In each pole of a 500 A busbar clip, two rows of fingers lie against each other. Design the outer row, which carries about 250 A.

Distances are from the clip's axis and flange face; forward is toward the rack.
- A 6 mm blade enters on the axis. Touch it 22.65 forward.
- The inner row's outer face is 4.51 off axis. Its five tips, 1.5 wide, are at heights 0, ±3.6 and ±7.2. Your tips go between and beyond them, on the same 27° ramp, ending 26.8 forward.
- The housing's channel is 20.8 high. From 8 to 14 back it has grooves 22.9 high, whose front ends must stop the part.
- Two M4 studs, 25 back at heights ±5.6, line up the rows. A link clamps on outside, from 14.6 to 40.5 back.
- A separate spring lies on the outer face and needs locating 11.7 back, at heights ±2.7.

Expect 50 matings, warm. Yearly need: 40,000.

Copper, 1.21 mm thick, carries the current, and silver over nickel protects the rubbing faces. A progressive die makes the comb; its 1 mm slots are about 0.8 of the thickness, near the least a punch should cut.

Five slots give six fingers. They narrow to 1.5 mm tips, and the slots open to 2.1 so that the inner row's tips pass with 0.3 mm each side.

The fingers run straight, then dip to crowns 2.45 mm off axis. The blade lifts them 0.55 over a length of 30.7, which bends the copper to about 125 MPa. The ramp beyond each crown guides the blade in.

The tail is 22.8 mm high and the comb 19.5, so the step between them is the stop. Holes of 4.1 fit the studs closely and align the rows. Two half-sheared pegs, 2.5 mm across and 0.6 high, locate the spring without extra pieces.

The part in CadQuery (millimetres):

```python
"""Long contact."""

from math import cos, radians, tan
import cadquery as cq

CLIP_H = 25.2
NOSE_W = 19
BOSS_H = 1.55
TIP_Y = -BOSS_H - 29.45
SEAT_LEAD = 0.7
CONTACT_T, CONTACT_R, CONTACT_X = 1.21, 1.5, 3.3
FINGERS, FINGER_PITCH, FINGER_GAP, FINGER_TIP_W = 11, 1.8, 1, 1.5
COMB_H = (FINGERS - 1) * FINGER_PITCH + FINGER_TIP_W
TAIL_Y, TAIL_H, TAIL_R = 38, 22.8, 1.5
FINGER_ROOT_Y, NARROW_Y, FINGER_END_Y = 8, (-17.5, -19), -26.8
CROWN_X, CROWN_Y, RAMP = 2.8, -22.65, 27  # Open Rack V3: power meets 21.10 before the clip's mounting bosses, which stand BOSS_H in front of the flange face
LONG_X = CONTACT_X + 1.5 * CONTACT_T
PEG_D = 2.5
PEG_H = 0.6
PEGS = [(11.7, 2.7), (11.7, -2.7)]


def on_ramp(y, behind=0.0):
    """The point at y on the middle of the ramp that all fingers end in, or that far behind it."""
    return CROWN_X + (CROWN_Y - y) * tan(radians(RAMP)) + behind / cos(radians(RAMP)), y


LONG_LINE = [(LONG_X, TAIL_Y), (LONG_X, -18), on_ramp(CROWN_Y), on_ramp(FINGER_END_Y)]
STUD_HOLE = 4.1
TAIL_BOLTS = [(25, 5.6), (25, -5.6)]  # y, z


def both_ways(half):
    """An outline from its upper half."""
    return [*half, *((u, -v) for u, v in reversed(half))]


def strip(line, thick, radius, height):
    """A bent strip, from its middle line and the inside radius of its bends."""
    normals = [cq.Vector(y0 - y1, x1 - x0, 0).normalized() for (x0, y0), (x1, y1) in zip(line, line[1:])]
    left, right, bends = [], [], []
    for (x, y), n0, n1 in zip(line, normals[:1] + normals, normals + normals[-1:]):
        middle = cq.Vector(x, y, 0)
        mitre = (n0 + n1) * (thick / 2 / (1 + n0.dot(n1)))
        left.append((middle + mitre).toTuple())
        right.append((middle - mitre).toTuple())
        bends.append(n0.cross(n1).z)

    outline = [(p[0], p[1]) for p in [*left, *reversed(right)]]
    body = cq.Workplane("XY").polyline(outline).close().extrude(height / 2, both=True)
    for a, b, bend in list(zip(left, right, bends))[1:-1]:
        inside, outside = (a, b) if bend > 0 else (b, a)
        body = body.edges(cq.selectors.NearestToPointSelector(inside)).fillet(radius)
        body = body.edges(cq.selectors.NearestToPointSelector(outside)).fillet(radius + thick)
    return body


def finger_places():
    """The heights of the tips: the long contact has the first, the third and so on."""
    return [(k - (FINGERS - 1) / 2) * FINGER_PITCH for k in range(FINGERS)]


def slot_places():
    """A contact's slots lie where the other one has its fingers."""
    return finger_places()[1::2]


def slot_mouth():
    """The upper half of the opening in a slot that lets a tip of the other contact through, as y and z."""
    wide = FINGER_PITCH - FINGER_TIP_W / 2
    return [(NARROW_Y[0], FINGER_GAP / 2), (NARROW_Y[1], wide), (TIP_Y, wide)]


def contact_edge():
    """The upper edge of a contact from its tail to its tips, as y and z; the shoulder stops it in its seat."""
    z, comb = TAIL_H / 2, COMB_H / 2
    return [
        (TAIL_Y, z),
        (FINGER_ROOT_Y + 2 * SEAT_LEAD, z),
        (FINGER_ROOT_Y, z - SEAT_LEAD),
        (FINGER_ROOT_Y, comb),
        (TIP_Y, comb),
    ]


side = (
    cq.Workplane("YZ")
    .polyline(both_ways(contact_edge()))
    .close()
    .extrude(NOSE_W)
    .edges("|X and >Y")
    .fillet(TAIL_R)
)

slot = (
    cq.Workplane("YZ")
    .polyline(both_ways(slot_mouth()))
    .lineTo(FINGER_ROOT_Y - FINGER_GAP / 2, -FINGER_GAP / 2)
    .threePointArc((FINGER_ROOT_Y, 0), (FINGER_ROOT_Y - FINGER_GAP / 2, FINGER_GAP / 2))
    .close()
    .extrude(NOSE_W)
)
for z in slot_places():
    side = side.cut(slot.translate((0, 0, z)))

side = side.cut(cq.Workplane("YZ").pushPoints(TAIL_BOLTS).circle(STUD_HOLE / 2).extrude(NOSE_W))

contact = strip(LONG_LINE, CONTACT_T, CONTACT_R, CLIP_H).intersect(side)

# pegs, and the pits behind them
pegs = cq.Workplane("YZ", origin=(LONG_X + CONTACT_T / 2, 0, 0)).pushPoints(PEGS).circle(PEG_D / 2).extrude(PEG_H)
contact = contact.union(pegs).cut(pegs.translate((-CONTACT_T, 0, 0)))

result = contact
```
